The rope sheave above a crane's tong turns on a fixed pin between two steel plates. The plates are 12 mm thick, stand 44 mm apart and have 25 mm reamed bores; midway between them sits the sheave's bearing, 25 mm bore and 25.4 mm wide, with a loose spacer on each side. The two rope falls pull with 13.3 kN in normal lifting and 30 kN at the hoist's peak. It must come out with ordinary spanners for a bearing change, and must not squeeze the plates together. Ten a year.

The pin is a beam on two plates whose middles are 56 mm apart. At 30 kN, spread over the bearing's width, the moment is 15 x (28 - 6.35) = 325 N m. On 25 mm that gives 212 MPa, which mild steel would barely stand, so the pin is turned from 42CrMo4.

Its shank is 24.97 mm: it slides through the reamed bores by hand with very little play under the bearing. The stack of plates and gap is 68 mm and the shank 71 mm. An M20 lock nut tightens against the shoulder, and plates of exactly 12 mm leave 3 mm of end play, so they aren't drawn in. Thicker plates use up some of this play: rolled 12 mm plate can be about 1 mm over size, which makes the stack 70 mm. With a shank of 68.3 mm the nut would then draw the plates in by up to 1.7 mm; at 71 mm there is still 1 mm left, for paint and the gap's own error. The play does no harm: the shank reaches through both plates wherever the pin lies, and the spacers, not the pin, keep the sheave in the middle.

The thread is 28 mm long with a 4 mm relief at its root, for a clean shoulder. The head is 34 mm across and 8 mm thick, with two flats at 30 mm for a spanner. Blackening suits the close fit, which paint would spoil.

The model, in FreeCAD:

```python
"""Sheave pin."""

import FreeCAD as App
import Part
from FreeCAD import Vector

HEAD_T = 12
PIN_D = 25
SHEAVE_GAP = 44

SHEAVE_PIN = (PIN_D, SHEAVE_GAP + 2 * HEAD_T + 3, 20, 28, 0.03)  # the 3 leaves room for rolled plates that are over size
PIN_HEAD, RELIEF_W, PIN_FLATS = 8, 4, 30  # spanner flats, ISO 272


def pin_contour(diameter, grip, thread, length, play):
    """The turned contour as (radius, z), with its lead-in chamfers and thread relief."""
    edge = 0.8
    head_r = (diameter + 9) / 2
    pin_r = (diameter - play) / 2
    thread_r = thread / 2
    relief_r = 0.8 * thread / 2
    end = grip + length
    return [
        (0, -PIN_HEAD),
        (head_r - edge, -PIN_HEAD),
        (head_r, -PIN_HEAD + edge),
        (head_r, -edge),
        (head_r - edge, 0),
        (pin_r, 0),
        (pin_r, grip - edge),
        (pin_r - edge, grip),
        (relief_r, grip),
        (relief_r, grip + RELIEF_W),
        (thread_r, grip + RELIEF_W),
        (thread_r, end - edge),
        (thread_r - edge, end),
        (0, end),
    ]


def shoulder_pin(diameter, grip, thread, length, play):
    points = [Vector(0, r, z) for r, z in pin_contour(diameter, grip, thread, length, play)]
    profile = Part.Face(Part.makePolygon(points + points[:1]))
    part = profile.revolve(Vector(0, 0, 0), Vector(0, 0, 1), 360)

    depth = diameter - PIN_FLATS / 2
    for y in (-diameter, PIN_FLATS / 2):
        part = part.cut(Part.makeBox(2 * diameter, depth, PIN_HEAD, Vector(-diameter, y, -PIN_HEAD)))
    return part.removeSplitter()


result = shoulder_pin(*SHEAVE_PIN)
Part.show(result)
```
